- Keeps a toy airplane pointing into the airflow; it flies free at 4 to 6.5 m/s.
- Datum: middle of the fin slot, on the tailplane's upper face.
- The tailplane is 2 mm thick. Its slot is 24 mm long and 2 mm wide. On the centreline the tailplane reaches 30 mm ahead and 18 mm behind.
- A blind slot in the foam body continues below, 24.2 × 2.1 mm at its mouth and 2.7 mm deep.
- The balance point lies about 210 mm ahead of the datum.
- Wing: 347 cm², 454 mm span.
- It must stand upright without a jig while it is fixed, and survive knocks against walls.
- Yearly number: 100,000.

The slots call for a tab of 24 × 2 mm, so 2 mm sheet fits as it comes. I die-cut the fin, tab included, from polystyrene foam sheet of 50 kg/m³. It weighs about 0.4 g.

The tab is 4.5 mm deep: 2 mm through the tailplane and 2.5 mm into the body. That leaves 0.2 mm above the slot's floor, so the fin's foot rests on the tailplane. The foot is 45 mm long and keeps the fin from rocking fore and aft while the glue sets. It is only 2 mm wide, so it is the tab, close in its slots, that keeps the fin from leaning sideways. The tab's lower corners are rounded to 1.5 mm to find the slot.

The fin is 79 mm high and has about 43 cm², 12% of the wing. Its leading edge slopes back, and its rear part runs out behind the tailplane, which puts more of the area further from the balance point. Behind the foot, the lower edge stands 2 mm above the tailplane. The outer corners are rounded.

The part in CadQuery (millimetres):

```python
"""Fin, drawn lying flat: x points forward from an origin 305 mm ahead of the datum, y up from the tailplane's upper face, z through the sheet."""

import cadquery as cq

SHEET = 2
NOTCH_X = -323
FIN = [(-278, 0), (-310, 76.5), (-346, 79.5), (-350.5, 63.5), (-350, 2), (NOTCH_X - 1, 2), (NOTCH_X, 0)]  # x, height over the tailplane
TAB_X, TAB_LENGTH, TAB_DEPTH = -305, 24, 4.5

fin = cq.Workplane("XY").polyline(FIN).close().extrude(SHEET)
for (x, y), radius in zip(FIN[1:-1], [15, 5, 25, 3, 1]):
    corner = cq.selectors.NearestToPointSelector((x, y, SHEET / 2))
    fin = fin.edges("|Z").edges(corner).fillet(radius)

tab = (
    cq.Workplane("XY")
    .center(TAB_X, 0)
    .rect(TAB_LENGTH, 2 * TAB_DEPTH)
    .extrude(SHEET)
    .edges("|Z")
    .fillet(1.5)
)

result = fin.union(tab)
```
